On top of a drone stands a thin mast that folds down for packing. You have its foot, 3,000 a year. Heights are from the deck that it is screwed to.

- Deck: four M2.5 screws on a 28 mm circle, which may be turned to suit.
- Post: ends in a flat tongue, 3 mm thick with a 3.45 mm end radius and a 2.6 mm hole. It swings 90° either way on a 2.5 × 8 mm pin, 10.5 mm up.
- Locking sleeve: 14 mm outside, threaded M10 × 1.25 inside. Screwed down, it surrounds the joint and needs a flat stop 7 mm up. Before folding it rises 11.25 mm and then lies down with the post.

A knock of 10 N sideways may come 167 mm up. With the sleeve down, the mast must not wobble.

The sleeve does the holding, so the foot gives it a good seat: a boss 14 mm across, faced 7 mm up. In a knock the sleeve tips on the boss's rim and pulls on the pin with 10 × (167 − 7) / 7 = about 230 N. Beside the pin's hole the fork sees under 20 MPa of tension.

The fork is 8.5 mm across, just small enough to pass the sleeve's thread, whose crests leave about 8.65 mm. Its slot is 3.2 mm wide for the tongue, and it ends 13.5 mm up, below the raised sleeve. The pin is pressed into a 2.48 mm hole.

Four arms, 6.5 mm wide and 3 mm thick, carry the screws. They lie at 45° to the slot, so the folded sleeve comes down between the screw heads.

Slot, cross hole and star-shaped foot suit milling from a 6061-T6 block; it is then anodised.

The model, in OpenSCAD:

```openscad
// Mast base. The fork opens along x, between the feet.

$fn = 96;

m25_clear = 2.9;
foot_circle = 28;
foot_arm = 6.5;
foot_t = 3;
foot_boss_d = 14;
foot_h = 7;
foot_blend = 2.2;
fork_d = 8.5;
fork_gap = 3.2;
fork_top = 13.5;
pivot_z = 10.5;
pin_d = 2.5;
pin_press = 0.02;
eps = 0.01;

module mast_base_outline() {
    offset(r = -foot_blend) offset(delta = foot_blend) {
        for (turn = [45, -45])
            rotate(turn)
                hull()
                    for (side = [-1, 1])
                        translate([side * foot_circle / 2, 0])
                            circle(d = foot_arm);
        circle(r = foot_boss_d / 2 + 0.5);
    }
}

module foot_screws() {
    for (k = [0:3])
        rotate(45 + 90 * k)
            translate([foot_circle / 2, 0, 0])
                children();
}

difference() {
    union() {
        linear_extrude(foot_t) mast_base_outline();
        cylinder(d = foot_boss_d, h = foot_h);
        cylinder(d = fork_d, h = fork_top);
    }
    translate([-foot_boss_d / 2, -fork_gap / 2, foot_h])
        cube([foot_boss_d, fork_gap, fork_top]);
    translate([0, 0, pivot_z])
        rotate([90, 0, 0])
            cylinder(d = pin_d - pin_press, h = foot_boss_d, center = true);
    foot_screws()
        translate([0, 0, -eps])
            cylinder(d = m25_clear, h = foot_t + 2 * eps);
}
```
